A robot's tower has two slotted uprights at the front, 20 mm square and 300 mm apart between centres, which take M5 slot nuts at any height. This part carries the touch screen and the electronics behind it. Depths are from the uprights' front faces, heights from the screen's centre.
- Monitor: 3.3 kg, VESA 100 with M4 threads. Its back lies 61 mm ahead at the centre and leans back by 1.5 degrees.
- On the rear, with M3 screws: a computer (140 mm apart, 150 up), a regulator that sheds 7 W into the panel (110 apart, 86 down), and a board on standoffs (150 x 70, centred 160 down).
- Cable looms with 30 mm grommets run upward through it, 115 mm to each side, 28 mm ahead.
- The front cover leaves a width of 345 mm.
- Shocks of 3 g; 200 a year.

The monitor stands well ahead of the uprights, so something must bridge the gap. I bend one sheet into a hat: two feet on the uprights, two webs forward, and a face between them. Flat plate on spacers would be more pieces and less stiff.

The lean is in the bends. The upper web reaches 55 mm forward and the lower one 68, so the face tilts by 1.5 degrees and the monitor needs no wedges.

Aluminium 5052 bends without cracking and spreads the regulator's 7 W. At 3 mm it holds six turns of an M3 thread, so the units need no nuts. Six windows lighten the face, and 30 mm holes in both webs pass the looms.

In a 3 g shock the monitor weighs 97 N, with its middle about 80 mm ahead, which makes 8 N m. The feet's screws are 538 mm apart, so each pair sees only about 15 N from it. At 320 mm the panel clears the cover.

CAD program (build123d, mm):

```python
"""Screen panel. y points forward and z up; the uprights' front faces are at y = 110, and the screen's centre is at z = 845."""

import math
from build123d import *

TOWER = dict(side=217, front=220, back=220, r_front=85, r_back=125, bow_front=2500, bow_back=1500, draft=3)
TOWER_Z0 = 250
LEAN = 1.5
SCREEN_Z = 845
SURROUND_H = 3
TRUNK_HOLE = 30
EAR = 10
BOARD_EDGE = 5
POWER_BOARD = (160, 90)
SHEET_T = 3
PROFILE = 20
UPRIGHT_X = 150
UPRIGHT_Y = 100
PANEL_W, PANEL_Z, PANEL_FOOT, MONITOR_T, VESA = 320, (596, 1094), 32, 36, 100
TREATMENT_BOARD, TREATMENT_BOARD_V = (160, 80), -160
REGULATOR, REGULATOR_V = (100, 50, 26), -86  # the screen panel is its heat sink
PLAYER, PLAYER_V = (130, 90, 26), 150
PANEL_HOLE = (115, 138)
HEAD_HOLE = (30, 125)
CLEAR = {3: 3.4, 4: 4.5, 5: 5.5, 6: 6.6, 8: 9}  # clearance holes; tapped holes are drawn at the thread's size
X = Vector(1, 0, 0)
SIDES = (-1, 1)


def sin(angle):
    return math.sin(math.radians(angle))


def cos(angle):
    return math.cos(math.radians(angle))


def tan(angle):
    return math.tan(math.radians(angle))


def grid(dx, dy, about=(0, 0)):
    """The corners of a rectangle."""
    return [(about[0] + a * dx / 2, about[1] + b * dy / 2) for a in SIDES for b in SIDES]


def pair(dx, about=(0, 0)):
    return [(about[0] + s * dx / 2, about[1]) for s in SIDES]


def rods(d, points, z0, z1, mode=Mode.ADD, plane=Plane.XY):
    """A pattern of round bosses in the piece that is being built."""
    add([Solid.make_cylinder(d / 2, z1 - z0, Plane(plane.from_local_coords((*p, z0)), plane.x_dir, plane.z_dir)) for p in points], mode=mode)


def holes(d, points, z0=-1, z1=1999, plane=Plane.XY):
    rods(d, points, z0, z1, Mode.SUBTRACT, plane)


def shifted(points, by):
    """The parallel to a chain of points, on its right."""
    ways = [(Vector(b) - Vector(a)).normalized() for a, b in zip(points, points[1:])]
    normals = [Vector(w.Y, -w.X) for w in (ways[0], *ways, ways[-1])]
    return [tuple(Vector(p) + (a + b) * (by / (1 + a.dot(b))))[:2] for p, a, b in zip(points, normals, normals[1:])]


def folded(points, t, width, plane=Plane.YZ):
    """Bent sheet with an inside radius of one thickness: one face runs through the points, the metal lies to their right."""
    other = shifted(points, t)
    with BuildPart() as sheet:
        with BuildSketch(plane) as section:
            Polygon(*points, *other[::-1], align=None)
            for a, b, c, d in zip(points, points[1:], points[2:], other[1:]):
                left = (Vector(b) - Vector(a)).cross(Vector(c) - Vector(b)).Z > 0
                for corner, radius in zip((b, d) if left else (d, b), (t, 2 * t)):
                    fillet(section.vertices().sort_by_distance((*corner, 0))[0], radius)
        extrude(amount=width / 2, both=True)
    return sheet.part


def lean(z):
    """How far the tower's wall has come in at this height."""
    return (z - TOWER_Z0) * tan(LEAN)


SCREEN = Plane((0, TOWER["front"] - lean(SCREEN_Z), SCREEN_Z), -X, (0, cos(LEAN), sin(LEAN))).offset(SURROUND_H)
PANEL_FRONT = SCREEN.offset(-MONITOR_T)
PANEL_BACK = Plane(PANEL_FRONT.offset(-SHEET_T).origin, X, -SCREEN.z_dir)
BACK_VIEW = Plane.XZ
PANEL_UNIT_SCREWS = [p for size, v in ((PLAYER, PLAYER_V), (REGULATOR, REGULATOR_V)) for p in pair(size[0] + EAR, (0, v))]
POWER_HOLES, TREATMENT_HOLES = [grid(w - 2 * BOARD_EDGE, h - 2 * BOARD_EDGE) for w, h in (POWER_BOARD, TREATMENT_BOARD)]
TREATMENT_STANDOFFS = [(u, v + TREATMENT_BOARD_V) for u, v in TREATMENT_HOLES]
PANEL_SCREWS = [(s * UPRIGHT_X, z) for z in (PANEL_Z[0] - PANEL_FOOT + 12, PANEL_Z[1] + PANEL_FOOT - 12) for s in SIDES]
PANEL_HOLES, HEAD_HOLES = [pair(2 * x, (0, y)) for x, y in (PANEL_HOLE, HEAD_HOLE)]

foot = UPRIGHT_Y + PROFILE / 2 + SHEET_T
low, high = [(PANEL_FRONT.origin.Y - (z - PANEL_FRONT.origin.Z) * tan(LEAN), z) for z in PANEL_Z]
with BuildPart() as panel:
    add(folded([(foot, high[1] + PANEL_FOOT), (foot, high[1]), high, low, (foot, low[1]), (foot, low[1] - PANEL_FOOT)], SHEET_T, PANEL_W))
    holes(CLEAR[5], PANEL_SCREWS, -foot - 1, 0, BACK_VIEW)
    for d, points in ((CLEAR[4], grid(VESA, VESA)), (3, PANEL_UNIT_SCREWS + TREATMENT_STANDOFFS)):  # VESA 100
        holes(d, points, -SHEET_T, 0, PANEL_BACK)
    with BuildSketch(PANEL_BACK):
        with GridLocations(220, 130, 2, 3):
            RectangleRounded(56, 100, 12)
    extrude(amount=-SHEET_T, mode=Mode.SUBTRACT)
    holes(TRUNK_HOLE, PANEL_HOLES, low[1] - 1, low[1] + SHEET_T + 1)
    holes(TRUNK_HOLE, PANEL_HOLES, high[1] - SHEET_T - 1, high[1] + 1)

result = panel.part
```
